The backrest of a folding chair hangs on two posts. Design the pocket that holds its left edge to the left post, as seen from the front.

The post is a vertical 25 mm tube, 285 mm from the chair's middle. Its plugged top is 829.5 mm above the floor. The backrest is a 1 mm cloth that passes just behind the post. Its straight side edge is 25 mm outside the post's axis, from 638 mm up to the post's top, and its crown rises higher between the posts. A second 1 mm ply, sewn on its front face, ends 249 mm from the chair's middle.

A sitter leaning back loads each post with 200 N. While the chair folds, the post's top also moves out by 24 mm against the cloth and back again; the pocket should give up most of that, so the backrest only comes taut briefly. It is pulled on from above, and must not slide down the post. Sun and rain. One per chair, 50,000 a year.

Cloth, then: coated polyester, die-cut, folded and lock-stitched to the backrest. The pocket is 190 mm tall, the whole straight edge. The 200 N pushes to the rear, but the cloth runs across the chair and pulls harder. With the pockets' slack drawn out, each half of the back has 301 mm of cloth for a span of 285 mm, so it leaves the post at 19° or more, and 200 N / sin 19° is about 610 N. That is still only about 3 N per millimetre of seam, which is light for lock-stitched coated polyester.

A tight sleeve would stop the fold. I let the pocket reach 25 mm past the post's axis. The loop of cloth round the post, from the front lap out to the side edge and back, is 162 mm long, and draws tight only when the axis is 59 mm from that lap instead of 43 mm. That slack takes up 16 of the 24 mm. The flat front, 16 mm wide beside the post, adds only about half a millimetre to it. Stretch in cloth and post has to supply the rest, which makes the back taut for a moment in mid-fold.

The cloth starts with a 45 mm lap behind the backrest, turns round its side edge, passes in front of the post and ends in a 10 mm lap on the front face. Sewn on both faces, it can't peel from one side.

At the top the front runs on as a flap over the post. It rests on the plug, which carries the backrest's height, and turns up 18 mm against the crown to be sewn there.

The model, in CadQuery:

```python
"""Left post pocket."""

from math import acos, asin, cos, degrees, hypot, radians, sin, tan
import cadquery as cq

TUBE = 25
SIDE_X, DEPTH = 285, 415  # legs from the middle; front legs to posts
POST_Z = 828
SNUG = 0.1
CLOTH = 1
LAP = 10
CREASE = 3
PLY = CLOTH + SNUG
SLEEVE_R = (TUBE + CLOTH) / 2
BACK_Y = DEPTH + SLEEVE_R
WING_Z = 638
WING, NECK = 25, 16  # a pocket's reach past its post, and its flat front; they leave the post 16 of its lean, and play, cloth and post give the rest
BACK_X = SIDE_X + WING
POST_POCKET_X, HAIRPIN_R, FLAP_X, FLAP_R, FLAP_LAP = 265, 1.5, 250, 2, 18
WING_SPAN = hypot(WING, SLEEVE_R + PLY - HAIRPIN_R)
HUMP = degrees(acos(WING / WING_SPAN) + asin((SLEEVE_R - HAIRPIN_R) / WING_SPAN))  # the slope of a pocket's front, on both sides of the post
HUMP_RUNS = WING_SPAN * cos(asin((SLEEVE_R - HAIRPIN_R) / WING_SPAN)), ((SLEEVE_R + CREASE) * cos(radians(HUMP)) + SLEEVE_R - CREASE - 2 * PLY) / sin(radians(HUMP))
POST_POCKET_FOLDS = [BACK_X - POST_POCKET_X, (HUMP - 180, HAIRPIN_R), HUMP_RUNS[0], (-HUMP, SLEEVE_R), NECK, (-HUMP, SLEEVE_R), HUMP_RUNS[1], (HUMP, CREASE), LAP]


def fold_line(folds):
    """The middle of a folded cloth, from the origin along X: its start, then the midpoint and end of each fold, with the heading there."""
    x, y, way = 0, 0, 0
    points = [(x, y, way)]
    for fold in folds:
        for _ in range(2):
            if isinstance(fold, tuple):
                turn = radians(fold[0]) / 2
                step = 2 * fold[1] * sin(abs(turn) / 2)
            else:
                turn, step = 0, fold / 2
            x += step * cos(way + turn / 2)
            y += step * sin(way + turn / 2)
            way += turn
            points.append((x, y, way))
    return points


def folded(folds, width, plane, thick=CLOTH):
    line = fold_line(folds)
    left = [(x - thick / 2 * sin(way), y + thick / 2 * cos(way)) for x, y, way in line]
    right = [(x + thick / 2 * sin(way), y - thick / 2 * cos(way)) for x, y, way in line]

    def draw(cloth, fold, middle, end):
        return cloth.threePointArc(middle, end) if isinstance(fold, tuple) else cloth.lineTo(*end)

    cloth = cq.Workplane(plane).moveTo(*left[0])
    for i, fold in enumerate(folds):
        cloth = draw(cloth, fold, left[2 * i + 1], left[2 * i + 2])
    cloth = cloth.lineTo(*right[-1])
    for i, fold in reversed(list(enumerate(folds))):
        cloth = draw(cloth, fold, right[2 * i + 1], right[2 * i])
    return cloth.close().extrude(width)


def make_flap():
    """The flap that shuts the top of a post's pocket, between its two creases, about the post's axis."""
    plane = cq.Plane((SIDE_X, DEPTH, POST_Z + FLAP_R - CLOTH / 2), (1, 0, 0), (0, 0, 1))
    drop = SLEEVE_R * (1 + cos(radians(HUMP)))
    top = NECK / 2 + WING + CLOTH
    bottom = top - drop / tan(radians(HUMP))
    wings = (
        cq.Workplane(plane)
        .polyline([
            (-NECK / 2 - top, SLEEVE_R),
            (-NECK / 2 - bottom, SLEEVE_R - drop),
            (-NECK / 2 + bottom, SLEEVE_R - drop),
            (-NECK / 2 + top, SLEEVE_R),
        ])
        .close()
        .extrude(CLOTH)
    )
    low, high = FLAP_R - SLEEVE_R, SLEEVE_R - PLY - FLAP_R
    zone = cq.Workplane(plane).center(0, (low + high) / 2).rect(2 * SIDE_X, high - low).extrude(CLOTH)
    return (
        cq.Workplane(plane)
        .center(-NECK / 2, 0)
        .slot2D(NECK + 2 * SLEEVE_R + CLOTH, 2 * SLEEVE_R + CLOTH)
        .extrude(CLOTH)
        .union(wings)
        .intersect(zone)
    )


def make_right_post_pocket():
    """Sewn on both faces of the back. Its front runs on over the post as a flap, which turns up against the crown."""
    return (
        folded(POST_POCKET_FOLDS, POST_Z - WING_Z, cq.Plane((POST_POCKET_X, BACK_Y + PLY, WING_Z), (1, 0, 0), (0, 0, 1)))
        .union(folded([(-90, FLAP_R)], NECK, cq.Plane((SIDE_X - NECK, DEPTH - SLEEVE_R, POST_Z), (0, 0, 1), (1, 0, 0))))
        .union(make_flap())
        .union(folded([(90, FLAP_R), FLAP_LAP], SIDE_X - FLAP_X, cq.Plane((FLAP_X, BACK_Y - PLY - FLAP_R, POST_Z + FLAP_R), (0, 1, 0), (1, 0, 0))))
    )


result = make_right_post_pocket().mirror("YZ")
```
